We need 40,000 of these a year, four to a coupling. The part holds a stack of thin spring leaves clear of an aluminium hub face at one screw joint.

Take the underside of the leaves as datum. A 3.48 mm sleeve (js6) comes down through them and ends 2.2 - 0.7 = 1.5 mm below. Its tip must enter a 3.5 mm seat in the hub face, 0.7 mm deep, by at least 0.4 mm without touching the floor. On the far side of the leaves is a 5.2 mm collar with R0.2 edges.

The screw squeezes the joint with 2,200 N, and friction at the faces carries 160 N sideways. The leaves flex up to 0.32 mm towards the hub on every turn. Before the screw goes in, this part must keep leaves and sleeve together in handling. Dry, from -30 to 100 °C.

Thickness comes first. At 1 mm the sleeve stands 0.5 mm into the seat and stays 0.2 mm off its floor, so the whole screw force passes through the leaves. It also leaves 0.68 mm between the flexing leaves and the hub.

The outside matches the collar at 5.2 mm, with the same R0.2 edges, so the leaves are clamped over equal lands and bend over a round edge from either side. The bore is 3.465 mm, 0.015 mm under the sleeve. That light press only has to hold the stack together until the screw takes over.

I turn and bore it from 303 stainless bar, which cuts freely and needs no plating, and tumble it. All four must match in thickness within 0.02 mm, or the leaves won't lie flat.

The part in OpenSCAD (millimetres):

```openscad
// Spacer. It stands on the hub's face at z = 0; the underside of the leaves, the brief's datum, is at z = 1.

$fn = 96;

COLLAR_D = 5.2;  // of this part and of the collar on the far side of the leaves
COLLAR_T = 1;
COLLAR_EDGE_R = 0.2;  // the leaves bend over it
SEAT_D = 3.5;  // takes the sleeve, in leaves and hub
SLEEVE_D = SEAT_D - 0.02;
SPACER_BORE = SLEEVE_D - 0.015;  // a light press: it only keeps the pack together until the screws are in

eps = 0.01;

module spacer() {
    rotate_extrude()
        difference() {
            offset(r = COLLAR_EDGE_R)
                offset(delta = -COLLAR_EDGE_R)
                    square([COLLAR_D / 2, COLLAR_T]);
            translate([-eps, -eps])
                square([SPACER_BORE / 2 + eps, COLLAR_T + 2 * eps]);
        }
}

spacer();
```
